To mix blood, a small arm swings a 20 g tube through 150° at 300°/s, and this shaft carries that arm and its belt pulley. Measured rearward from the front face of the front bearing, two 8 x 16 x 5 mm bearings lie at 0 to 5 and 23 to 28 mm, a loose spacer at 28 to 33 mm and the pulley, bore 8 mm, at 33 to 49 mm; the arm, also bored 8 mm, lies from 2.5 to 8.5 mm in front. M3 set screws reach the shaft from the same side, 5.5 mm in front and 45.2 mm behind, the peak torque is 0.22 N·m, and 600 shafts are needed a year.

Everything sits on one axis, so this is a turned part with a ground bearing journal. I choose 303 stainless because it machines cleanly and resists splashes. Torsion is small: 220 N·mm over π × 8³/16 gives 2.2 MPa, and little more at the flats; the relief groove, 7.6 mm across, raises it to 2.5 MPa.

The journal is 8.006 mm in diameter for a light press in both bearings. Both ends drop to 7.98 mm, so arm and pulley slide on. The rear bearing also passes the reduced end freely before it is pressed home.

A 10 mm collar, 2.5 mm thick, locates the front bearing on one face and the arm on the other. It is small enough to touch only the bearing's inner ring. A relief groove in the journal right beside the collar, 1 mm wide and 0.2 mm deep, gives the grinding wheel room to run out. Without it the journal would meet the collar in a sharp corner, which a wheel can't cut, and the fillet it leaves could hold the bearing off the collar, as the ring's own corner may be only 0.2 mm. The groove takes only 1 mm of the bearing's 5 mm seat.

Each end has a flat 3.5 mm from the axis, on the same side, for its set screw. The flats carry torque without relying on friction alone, and keep screw burrs off the round seats. Chamfered ends ease assembly.

The part in build123d (millimetres):

```python
"""Mixer shaft. From the face of its collar; a flat at each end takes a set screw."""

from build123d import *

CUT = Mode.SUBTRACT
BLOCK_L = 28
JOURNAL = 8.006  # 8 k5, for 688 bearings
RELIEF_W, RELIEF_DEPTH = 1, 0.2  # groove beside the collar, where the grinding wheel runs out


def block(x, y, z, mode=Mode.ADD):
    with Locations((sum(x) / 2, sum(y) / 2, sum(z) / 2)):
        Box(abs(x[1] - x[0]), abs(y[1] - y[0]), abs(z[1] - z[0]), mode=mode)


def outline(corners):
    """A sketch through corners (u, v), or (u, v, radius) where they are rounded."""
    points = [c[:2] for c in corners]
    turn = sum(a[0] * b[1] - a[1] * b[0] for a, b in zip(points, points[1:] + points[:1]))
    with BuildSketch() as sketch:
        Polygon(*(points if turn > 0 else points[::-1]), align=None)
        for u, v, radius in [c for c in corners if len(c) == 3]:
            fillet(sketch.vertices().sort_by_distance((u, v, 0))[0], radius)
    return sketch.sketch


def turned(profile, mode=Mode.ADD):
    """A profile of (radius, z), revolved about z."""
    revolve(Plane.XZ * outline(profile), Axis.Z, mode=mode)


with BuildPart() as part:
    end = BLOCK_L + 21
    root = JOURNAL / 2 - RELIEF_DEPTH
    turned([(0, -8.5), (3.5, -8.5), (3.99, -8), (3.99, -2.5), (5, -2.5), (5, 0), (root, 0), (root, RELIEF_W), (JOURNAL / 2, RELIEF_W), (JOURNAL / 2, BLOCK_L), (3.99, BLOCK_L + 1), (3.99, end - 0.5), (3.5, end), (0, end)])
    for span in ((-8.5, -3), (end - 8, end)):
        block((3.5, 5), (-4, 4), span, CUT)

result = part.part
```
